We need the support that holds up the walk-on cover of a robot's floor track. Five stand along each track, so 600 a year.

Measure x across the track from its centre line and z from the floor. The post stands on a mild steel foot whose top is at z 25 and runs from x 30 to 160. The cover's underside is at z 273.5. Over the middle post it is held by M5 screws at x ±130 and ±395, in two rows 20 mm apart, and over the others by some of the same.

An energy chain and its bracket move past up to x 28 and z 210. The carriage's drive passes between x −238 and −121, up to z 218. Neither may be touched.

A fitter may stand anywhere on the cover: take 1000 N at x ±410. Chips and some coolant get in.

The chain and the drive leave one place for a stem, off centre, and about 55 mm of height for the arm above the drive. That makes a lopsided T with its long arm over the drive.

I cut it from 5 mm S235 and fold it once. The upright web carries the bending, and the 50 mm flange gives the cover a seat and takes the M5 threads directly, so no nuts are needed. S235 welds readily to the foot.

The arm is 51.5 mm deep at the stem and 21.5 mm at the tip. Over the drive its lower edge is at z 233 or higher, 15 mm clear. With 1000 N at the tip, the moment at the stem is 1000 × 0.45 = 450 N m. The taper keeps the bending stress fairly even along the arm, at about 140 MPa or less. The inner corners have a 15 mm radius where arm meets stem.

The part in CadQuery (millimetres):

```python
"""Post. A T of sheet that carries the cover and a fitter on it. Its stem stands beside the energy chain, and the carriage's drive runs under its longer arm."""

import cadquery as cq

TIE_THICK = 15
COVER_TOP = 276
COVER_SHEET = 2.5
POST_SHEET, POST_STEM, POST_REACH, POST_FLAT, POST_FOOT_THICK = 5, (40, 150), 410, 40, 10
POST_SCREW_X, POST_SCREW_Y = (-395, -130, 130, 395), 10
POST_TOP = [(x, hand * POST_SCREW_Y) for x in POST_SCREW_X for hand in (1, -1)]
POST_HEAD, POST_LOW, POST_WEB = COVER_TOP - COVER_SHEET, TIE_THICK + POST_FOOT_THICK, POST_FLAT / 2 + 1.5 * POST_SHEET
POST_ROOT, POST_TIP, POST_BLEND = 222, 252, 15
POST_INNER, POST_OUTER = POST_WEB - POST_SHEET / 2, POST_WEB + POST_SHEET / 2
POST_LINE = [(POST_OUTER, POST_LOW), (POST_OUTER, POST_HEAD), (-POST_FLAT / 2, POST_HEAD),
             (-POST_FLAT / 2, POST_HEAD - POST_SHEET), (POST_INNER, POST_HEAD - POST_SHEET), (POST_INNER, POST_LOW)]
POST_SIDE = [(-POST_REACH, POST_TIP), (POST_STEM[0], POST_ROOT), *[(x, POST_LOW) for x in POST_STEM], (POST_STEM[1], POST_ROOT), (POST_REACH, POST_TIP)]

side = (
    cq.Workplane("XZ")
    .polyline([*POST_SIDE, (POST_REACH, POST_HEAD), (-POST_REACH, POST_HEAD)])
    .close()
    .extrude(POST_FLAT, both=True)
    .edges(cq.selectors.BoxSelector((POST_STEM[0] - 1, -1, POST_ROOT - 1), (POST_STEM[1] + 1, 1, POST_ROOT + 1)))
    .fillet(POST_BLEND)
)

result = (
    cq.Workplane("YZ")
    .polyline(POST_LINE)
    .close()
    .extrude(POST_REACH, both=True)
    .edges("|X and >Y and >Z")
    .fillet(2 * POST_SHEET)
    .edges(cq.selectors.NearestToPointSelector((0, POST_INNER, POST_HEAD - POST_SHEET)))
    .fillet(POST_SHEET)
    .intersect(side)
    .copyWorkplane(cq.Workplane("XY", origin=(0, 0, POST_HEAD)))
    .pushPoints(POST_TOP)
    .hole(5)
)
```
